- Closes the cable opening in the side of a welding robot's turret and holds the gland through which the harness leaves.
- Turret: a flat round pad, 97 mm across, with a 61 mm opening in its centre and four M4 threads on an 80 mm circle, 9 mm deep.
- Gland: M40 × 1.5, thread 15 mm long, hexagon 53 mm across flats, tightened with a spanner once the plate is on the bench.
- Harness: 22 mm thick. It loops to the moving arm and tugs with up to about 100 N.
- Grinding dust and spatter outside.
- 600 a year.

The gland can't be screwed into the turret, whose opening is wider than its thread, so a disc has to bridge from 61 mm down to M40. I make it 94 mm across, which fits the pad with over 1 mm to spare all round and covers the opening by 16 mm.

It is 8 mm thick. That gives the gland just over five turns of its 1.5 mm pitch, and the rest of its thread stands free in the opening. The hexagon's corners reach 30.6 mm from the centre and the M4 heads begin at 36.5 mm. That gap is too narrow for a spanner's jaw, so the gland is tightened on the bench before the screws go in; a 3 mm key then still reaches them past the hexagon.

Aluminium 6061-T6 cuts quickly and needs no paint. The disc is turned and threaded in one clamping, then drilled with four 4.5 mm holes. The outer edge has a 1 mm chamfer.

The model, in CadQuery:

```python
"""Gland plate."""

import cadquery as cq

CLEARANCE = {3: 3.4, 4: 4.5, 5: 5.5, 6: 6.6, 8: 9, 10: 11, 12: 13.5, 14: 15.5}

GLAND_SIZE = 40

disc = (
    cq.Workplane("XY")
    .circle(47)
    .extrude(8)
    .faces(">Z")
    .edges()
    .chamfer(1)
    .faces(">Z")
    .workplane(origin=(0, 0, 8))
    .hole(GLAND_SIZE)
)

# screws
disc = (
    disc.faces(">Z")
    .workplane(origin=(0, 0, 8))
    .polarArray(80 / 2, 45, 360, 4)
    .hole(CLEARANCE[4])
)

result = disc
```
